Each drive wheel of a robotic mower has a flat web with screw holes and a well for the axle screw. This part hides them, keeps clippings out and gives the wheel its face.

Datum: wheel axis, on the web's outer face; z outward.

- Rim round the web: 92 mm inside radius, 16 mm deep, with a 1.5 mm radius where it meets the web.
- Fixing holes in the web: five of 2.4 mm, 9.5 deep, evenly spaced on a 62 mm radius.
- To be covered: the 27 mm well in the middle, and five 4.6 mm holes on an 80 mm radius.
- Nothing beyond z = 22, or the wheel becomes the mower's widest point.
- It comes off with a screwdriver, for access to the axle.
- The mower may be laid on this side: up to 120 N.
- Full sun, rain, kicked-up grit.
- 40,000 a year.

Sun and looks settle the material: ASA keeps its colour and toughness outdoors. The shape is moulded in one shot along the axle.

The disc has a 91.3 mm radius, which leaves 0.7 mm to the rim. A 0.8 mm chamfer on its foot clears the radius in the corner, so the cover sits flat on the web. Its face stands 19 mm high, inside the 22 allowed.

Five pockets sink from the face to a floor 2.5 mm thick and leave five spokes between them. The spokes are hollow from behind, so walls stay near 2.5 mm and don't sink. The pocket floors, each with one opening onto the closed web, rest on it and carry the load when the mower lies on its side. The screws sit in these pockets, in 3.3 mm holes, where a screwdriver reaches them. Pocket walls lean by 20°, which frees them from the mould and lets grit fall out.

CAD program (CadQuery, mm):

```python
"""Wheel cover. Here z runs outward from the wheel's inner face: the web's outer face, z = 0 in the brief, is at z = 43."""

from math import cos, radians, tan
import cadquery as cq

WALL, THIN = 3, 2.5  # thickness of the wheel's web and of the cover's walls
SMALL_CLEAR = 3.3
THIN_BLEND = THIN / 2
TREAD_R = 95.5
RIM_T = 3.5
ROWS = (0, 20, 39.5, 59)  # edges of the three rows of lugs on the wheel's tread; the last is also the rim's outer edge
WEB_Z, STAR_Z, SPOKES = 40, 62, 5
STAR_LEAD = 0.8  # chamfer on the cover's foot, which clears the radius in the rim
STAR_SCREW_R = 62
STAR_POCKET = [(25, -10, 5), (66.5, -44, 3), (88, 0, 70), (66.5, 44, 3), (25, 10, 5)]


def slope(angle):
    return tan(radians(angle))


def ring_of(count, start=0):
    return [start + 360 * k / count for k in range(count)]


def outline(corners, z, grow=0, least=0.4):
    """A closed wire at z round convex, anticlockwise corners (x, y, radius), moved outward by grow; no radius shrinks below least."""
    p = [cq.Vector(x, y, z) for x, y, _ in corners]
    arcs = []
    for k, (_, _, r) in enumerate(corners):
        a, b = (p[k] - p[k - 1]).normalized(), (p[(k + 1) % len(p)] - p[k]).normalized()
        turn = a.getAngle(b)
        out = cq.Vector(a.y + b.y, -a.x - b.x, 0).normalized()
        tip, radius = p[k] + out * (grow / cos(turn / 2)), max(r + grow, least)
        reach = radius * tan(turn / 2)
        arcs.append((tip - a * reach, tip - out * (radius / cos(turn / 2) - radius), tip + b * reach))
    edges = []
    for before, arc in zip(arcs[-1:] + arcs, arcs):
        edges.append(cq.Edge.makeLine(before[2], arc[0]))
        edges.append(cq.Edge.makeThreePointArc(*arc))
    return cq.Wire.assembleEdges(edges)


def block(corners, z0, z1, grow=0, draft=1, least=0.4):
    """A drafted prism with its outline at z0, narrowing toward z1."""
    wires = [outline(corners, z0, grow, least), outline(corners, z1, grow - abs(z1 - z0) * slope(draft), least)]
    return cq.Workplane(obj=cq.Solid.makeLoft(wires, True))


def turned(profile):
    """A profile of (radius, z) revolved about z."""
    return cq.Workplane("XZ").polyline(profile).close().revolve(360, (0, 0, 0), (0, 1, 0))


floor, edge = WEB_Z + WALL, TREAD_R - RIM_T - 0.7
angles = ring_of(SPOKES, 180 / SPOKES)

cover = turned([
    (0, floor), (edge - STAR_LEAD, floor), (edge, floor + STAR_LEAD), (edge - 0.4, ROWS[3] - 0.2),
    (edge - 1.1, ROWS[3] + 0.5), (edge - 4, ROWS[3] + 0.5), (edge - 4.6, ROWS[3] - 0.3),
    (edge - 5.2, ROWS[3] + 0.5), (81, STAR_Z - 0.7), (30, STAR_Z), (0, STAR_Z),
])

# The hollow behind the face, less the walls round the star's pockets
hollow = (
    turned([(0, floor), (edge - THIN, floor), (edge - THIN - 0.4, ROWS[3] - 2.2), (82.5, STAR_Z - 3.5), (0, STAR_Z - THIN)])
    .edges(cq.selectors.NearestToPointSelector((0, 0, STAR_Z - 3.5))).fillet(4)
    .edges(cq.selectors.NearestToPointSelector((0, 0, ROWS[3] - 2.2))).fillet(THIN_BLEND)
)
walls = block(STAR_POCKET, STAR_Z + 0.5, floor - 1, grow=2.4, draft=20)
for a in angles:
    hollow = hollow.cut(walls.rotate((0, 0, 0), (0, 0, 1), a))
cover = cover.cut(hollow)

# Inside corners where the pockets' walls meet the back of the face
cover = (
    cover.edges()
    .filter(lambda e: e.Center().z > STAR_Z - 4 and e.geomType() not in ("LINE", "CIRCLE"))
    .fillet(THIN_BLEND)
)

# Pockets, with a window and a screw hole through the floor of each
pocket = (
    block(STAR_POCKET, STAR_Z + 0.5, floor + THIN, draft=20, least=THIN_BLEND + 0.4)
    .edges("<Z").fillet(THIN_BLEND)
)
window = (
    cq.Workplane("XY", origin=(0, 0, floor))
    .polyline([(37, -5), (54, -17), (54, 17), (37, 5)]).close()
    .extrude(THIN)
    .edges("|Z").fillet(1.5)
)
screw = cq.Workplane("XY", origin=(0, 0, floor)).center(STAR_SCREW_R, 0).circle(SMALL_CLEAR / 2).extrude(THIN)
for a in angles:
    for tool in (pocket, window, screw):
        cover = cover.cut(tool.rotate((0, 0, 0), (0, 0, 1), a))

result = cover
```
